This is the whole structure of a tiny laboratory swimmer: a head that carries a magnet, and a helical tail that drives it along a tank floor in oil of 1 Pa s or in watery gum. We need 50 a year, without moulds.

Datum: the magnet's centre, with +X forward along the spin axis.

- Magnet: a cylinder 1.0 ± 0.02 mm across and 1.2 mm long, with 0.05 mm edge chamfers, on the X axis. It goes in from +X, must stop at X = -0.6, and may tilt 3° at most at nominal sizes.
- Liquid epoxy fills the room left round the magnet and must cover its front by at least 0.3 mm. Air must be able to escape.
- A right-handed turn about +X drives it forward.
- Spin torque is up to 10.6 µN m; drag must stay low.
- The spin axis stays level on the floor.
- The tail's tip takes a 0.1 N sideways nudge.
- It passes a straight 3 mm port and is at most 6.5 mm long.
- The magnet stays visible for inspection.

The magnet needs a close, straight bore, and the tail is a shape no simple mould releases. So I print the body in clear resin, lying on its side so that each turn is a self-supporting arch, then drill the bore to 1.05 mm. That limits tilt to 2.7°.

The drill's 118° cone catches the magnet's rear edge and stops it at X = -0.6. Cutting the nose off at X = 1.0 leaves 0.4 mm for epoxy in front. Three vents, 0.1 mm deep, let air and epoxy past the magnet, and a conical mouth leads it in.

Ball and coil are both 2.4 mm across, so the axis lies level. Filling the port would raise drag with the cube of size. The ball keeps 0.33 mm of resin behind the drill point.

The tail is a right-handed helix of two free turns at 1.6 mm pitch; a third would exceed 6.5 mm. Its 0.55 mm filament sees about 20 MPa at the root under the 0.1 N nudge. The root curves inward, so its end is buried in the ball.

The model, in CadQuery:

```python
"""Body. Head and tail, printed as one; with a smaller bore, the print before it is drilled."""

import math
import cadquery as cq

HEAD_D = 2.4
NOSE_X = 1.0  # where the mouth of the pocket cuts the ball flat
COIL_D = HEAD_D  # over the filament
FILAMENT_D = 0.55  # safe for 0.1 N across the tip and 0.35 N along the axis: handle by the head only
COIL_R = (COIL_D - FILAMENT_D) / 2
PITCH = 1.6
FREE_TURNS = 2
TIP_X = -4.25
TIP_ANGLE = -71  # about X, from +Y toward +Z
TIP_ROUND = 0.1
ROOT_TURNS = 0.375  # the root winds on into the far side of the head
ROOT_SINK = 0.25  # toward the axis, so that its end is buried
ROOT_BLEND = 0.05
POINTS_A_TURN = 24
POCKET_D = 1.05
POCKET_DEPTH = 1.55  # at the full diameter
DRILL_POINT = 118  # its cone is the magnet's seat
SEAT_SLOPE = 1 / math.tan(math.radians(DRILL_POINT / 2))
APEX_X = NOSE_X - POCKET_DEPTH - SEAT_SLOPE * POCKET_D / 2
LEAD_IN = 0.3  # deep, out to the rim of the nose
MOUTH_D = 2 * math.sqrt((HEAD_D / 2) ** 2 - NOSE_X**2)
VENTS = 3
VENT_D = 0.25
VENT_DEPTH = 0.1
VENT_L = 1.2  # between its round ends, from the lead-in back into the seat
PLUG_CROWN = 0.05  # the cured epoxy stands this far proud of the nose


def filament_centre(turns):
    """The middle of the filament, so many turns from the tip: a true helix, then the root curving inward."""
    into_root = max(turns - FREE_TURNS, 0) / ROOT_TURNS
    radius = COIL_R - ROOT_SINK * into_root**2
    angle = math.radians(TIP_ANGLE + 360 * turns)
    return (TIP_X + PITCH * turns, radius * math.cos(angle), radius * math.sin(angle))


def pocket(bore_d=POCKET_D):
    """The room in the head, about X: seat, bore, lead-in, a shallow crown over the mouth, and the vents."""
    crown_r = ((MOUTH_D / 2) ** 2 + PLUG_CROWN**2) / (2 * PLUG_CROWN)
    lead_in = LEAD_IN * (MOUTH_D - bore_d) / (MOUTH_D - POCKET_D)
    vent_centre = (NOSE_X - LEAD_IN - VENT_L / 2, 0, POCKET_D / 2 + VENT_DEPTH - VENT_D / 2)
    vent_r = VENT_D / 2
    diagonal = vent_r * math.sqrt(0.5)
    vent = (
        cq.Workplane("XY", origin=vent_centre)
        .moveTo(-VENT_L / 2 - vent_r, 0)
        .threePointArc((-VENT_L / 2 - diagonal, diagonal), (-VENT_L / 2, vent_r))
        .lineTo(VENT_L / 2, vent_r)
        .threePointArc((VENT_L / 2 + diagonal, diagonal), (VENT_L / 2 + vent_r, 0))
        .close()
        .revolve(360, (0, 0, 0), (1, 0, 0))
    )

    room = (
        cq.Workplane("XY")
        .moveTo(NOSE_X + PLUG_CROWN, 0)
        .lineTo(APEX_X, 0)
        .lineTo(APEX_X + SEAT_SLOPE * bore_d / 2, bore_d / 2)
        .lineTo(NOSE_X - lead_in, bore_d / 2)
        .lineTo(NOSE_X, MOUTH_D / 2)
        .radiusArc((NOSE_X + PLUG_CROWN, 0), crown_r)
        .close()
        .revolve(360, (0, 0, 0), (1, 0, 0))
    )
    for k in range(VENTS):
        room = room.union(vent.rotate((0, 0, 0), (1, 0, 0), 360 * k / VENTS))
    return room


bore_d = POCKET_D

steps = round((FREE_TURNS + ROOT_TURNS) * POINTS_A_TURN)

# Tail, its tip cut square and rounded
path = cq.Workplane("XY").spline([filament_centre(k / POINTS_A_TURN) for k in range(steps + 1)])
tip_plane = cq.Plane(origin=path.val().startPoint(), normal=path.val().tangentAt(0))
body = (
    cq.Workplane(tip_plane)
    .circle(FILAMENT_D / 2)
    .sweep(path, isFrenet=True)
    .faces("<X")
    .edges()
    .fillet(TIP_ROUND)
)

# Head, blended into the root
head = cq.Workplane("XY").sphere(HEAD_D / 2).rotate((0, 0, 0), (0, 1, 0), -90)
body = (
    body.union(head)
    .edges()
    .filter(lambda e: e.geomType() != "CIRCLE" and abs(e.positionAt(0.5).Length - HEAD_D / 2) < 1e-3)
    .fillet(ROOT_BLEND)
)

# Nose and magnet pocket
beyond_nose = cq.Workplane("YZ", origin=(NOSE_X, 0, 0)).rect(HEAD_D, HEAD_D).extrude(HEAD_D)
body = body.cut(beyond_nose).cut(pocket(bore_d))

result = body
```
